Two ball bearings sit one on the other in a housing and carry the thrust of a small ball screw. They need to be held down from above.

Zero is the top face of the upper bearing, 0.3 mm above the housing's deck. The outer ring is 26 mm in diameter and must be clamped. The inner ring, 15.1 mm, spins and must not be touched. Four M2.5 threads in the deck lie on a circle of 31 mm, at 45 degrees to the fore-and-aft line. From 2.5 mm up a pulley's flange of 36.5 mm turns over the whole area, and a cover leaves a circle of 38.3 mm.

The screw mostly pulls down, but at each heel strike it pushes up with 1.4 kN. The place is dry, and 500 are needed a year.

Only 2.5 mm lie between bearing and pulley, so a flat ring 2 mm thick is what fits, with 0.5 mm left for the turning flange. The screws must not stand proud of it; their heads are countersunk 1.55 mm deep.

The 22 mm bore covers the outer ring by 2 mm all round and stays 3.4 mm clear of the spinning inner one. An outside diameter of 38 mm leaves 0.7 mm of rim beyond the countersinks and still goes inside the cover. Because the bearing stands 0.3 mm above the deck, the ring rests on the bearing and the screws clamp it. At heel strike each of the four takes 350 N on top of that.

Aluminium 7075 is strong enough at this thickness. The outline is laser-cut from sheet, which needs no tool at 500 a year, and the holes are drilled and countersunk in a jig.

CAD program (build123d, mm):

```python
"""Bearing retainer."""

import math
from build123d import *

def sin(angle):
    return math.sin(math.radians(angle))


def cos(angle):
    return math.cos(math.radians(angle))


def polar(radius, angle, centre=(0, 0)):
    return centre[0] + radius * cos(angle), centre[1] + radius * sin(angle)


CLEARANCE = {2.5: 2.9, 3: 3.4, 4: 4.5, 5: 5.5, 6: 6.6}
SUNK_HEAD = 2.24
RETAINER_D, RETAINER_BORE, RETAINER_THICK = 38, 22, 2
RETAINER_SCREWS = [polar(15.5, angle) for angle in (45, 135, 225, 315)]
DOWNWARD = (Align.CENTER, Align.CENTER, Align.MAX)


def drilled(d, depth):
    Cylinder(d / 2, depth, align=DOWNWARD, mode=Mode.SUBTRACT)


def countersunk(d, depth):
    drilled(CLEARANCE[d], depth)
    Cone(d / 2, d * SUNK_HEAD / 2, d * (SUNK_HEAD - 1) / 2, align=DOWNWARD, mode=Mode.SUBTRACT)


def turned(outline):
    """A body of revolution about z from its half section of (radius, z) points."""
    with BuildPart() as part:
        with BuildSketch(Plane.XZ):
            Polygon(*outline, align=None)
        revolve(axis=Axis.Z)
    return part.part


def ring(bore, outside, width, edge=0):
    a, b = bore / 2, outside / 2
    if not edge:
        return turned([(a, 0), (b, 0), (b, width), (a, width)])
    return turned([(a + edge, 0), (b - edge, 0), (b, edge), (b, width - edge), (b - edge, width), (a + edge, width), (a, width - edge), (a, edge)])


with BuildPart() as part:
    add(ring(RETAINER_BORE, RETAINER_D, RETAINER_THICK))
    with Locations(*((x, y, RETAINER_THICK) for x, y in RETAINER_SCREWS)):
        countersunk(2.5, RETAINER_THICK)

result = part.part
```
